Two of these hold the rear axle of a 560 kg floor scrubber under its chassis.

Datum: the axle's centre, x forward, z up, in mm.
- The axle is a steel tube 50 across, square to the part.
- The chassis is a flat steel plate; its underside lies at z 180.
- The other support stands 564 away on the same tube.
- A wheel sensor with an M12×1 thread sits at (0, 42), parallel to the axle.
- Each wheel bears 1,820 N and, in turns, pushes sideways with up to 900 N.
- A brush deck moves ahead of it: stay behind x 90 up to z 90.
- Wet floor, detergent.
- 600 a year.

The sideways push decides this part, because it bends a flat plate across its thin way. With the tube holding the lower ends upright, the moment is 900 N × 180 / 2 = 81 N m. Just above the tube the plate is 130 wide and 6 thick, so it sees 81,000 / 780 = 104 MPa, against a yield of 235.

It is laser-cut from 6 mm plate and welded to chassis and tube, then powder coated with the frame. The outline widens from 68 at the bottom to a foot 300 long, which gives a long weld. Most of that length runs to the rear, since the deck moves ahead.

The tube's hole is 50.3, so a 50 mm tube slides through both plates before welding. The sensor's hole is tapped M12×1, which lets the sensor be screwed in until its gap is right.

The model, in CadQuery:

```python
"""Axle cheek. The origin is on the floor under the axle, whose centre is at z 150."""

import cadquery as cq

FLOOR_Z = 336
WHEEL_R = 150
PLATE = 6
UNDER_Z = FLOOR_Z - PLATE
ODOMETER_R = 42

part = (
    cq.Workplane("XZ")
    .polyline([(-200, UNDER_Z), (-34, 110), (34, 110), (58, 230), (100, UNDER_Z)])
    .close()
    .moveTo(0, WHEEL_R)
    .circle(50.3 / 2)
    .moveTo(0, WHEEL_R + ODOMETER_R)
    .circle(12 / 2)
    .extrude(-PLATE)
)
part = part.edges("|Y").edges("<Z").fillet(30)
part = part.edges(cq.selectors.NearestToPointSelector((58, PLATE / 2, 230))).fillet(40)

result = part
```
